When a warehouse robot backs into its charger, two sprung pins press on two metal contacts at its rear. One insulating part must hold both contacts on the steel battery door.

Origin midway between the contacts, on the door's outer face:

- Contacts: 50 × 30 × 6 mm, corner radius 5, centres at x ±32. They must stand proud of the holder, but no more than 14 mm from the door.
- A metal sleeve, 10 mm in diameter, reaches each contact's back through a 22 mm hole in the door. Its 14 mm head keeps the contact from falling out.
- M4 screws come through the door from inside at x ±66.
- The pins push with 20 N each; 54.6 V, 5 A.
- Room on the door: 170 × 60 mm.
- Dust, and a wipe with a damp cloth.
- 300 a year.

The part has to insulate, hold threads and keep its size when damp. Acetal does all three, and at 300 a year milling from a block needs no mould.

The body is 150 × 46 × 10. Each contact lies in a pocket of 50.4 × 30.4, 4 deep, so it has 0.2 of play all round and stands 2 proud. Its face is then 12 from the door, inside the 14 allowed. The pockets leave 13.6 of plastic between the two poles.

A floor 6 thick remains under each contact. It takes the pins' push and passes it to the door round the 22 mm hole. A 10.5 hole lets the sleeve through to the contact, while the sleeve's 14 head can't follow, so the contact is trapped.

The M4 threads at ±66 use the full 10 mm of thickness, and 6.8 of plastic stays between thread and pocket. The corners have R4.

The model, in build123d:

```python
"""Contact holder."""

from build123d import *

CORNER_BREAK = 4
CONTACT_X = 32
CONTACT_L = 50
CONTACT_H = 30
CONTACT_R = 5
HOLDER_L, HOLDER_H, HOLDER_T, HOLDER_POCKET, HOLDER_SCREW_X, CONTACT_PLAY = 150, 46, 10, 4, 66, 0.2
SLEEVE_HOLE = 10.5
SIDES = (1, -1)


def circles(spots, d):
    return [Pos(x, y) * Face(Wire.make_circle(d / 2)) for x, y in spots]


with BuildPart() as holder:
    with BuildSketch():
        RectangleRounded(HOLDER_L, HOLDER_H, CORNER_BREAK)
        add(circles([(s * CONTACT_X, 0) for s in SIDES], SLEEVE_HOLE) + circles([(s * HOLDER_SCREW_X, 0) for s in SIDES], 4), mode=Mode.SUBTRACT)
    extrude(amount=HOLDER_T)
    with BuildSketch(Plane.XY.offset(HOLDER_T)):
        with GridLocations(2 * CONTACT_X, 0, 2, 1):
            RectangleRounded(CONTACT_L + 2 * CONTACT_PLAY, CONTACT_H + 2 * CONTACT_PLAY, CONTACT_R)
    extrude(amount=-HOLDER_POCKET, mode=Mode.SUBTRACT)

result = holder.part
```
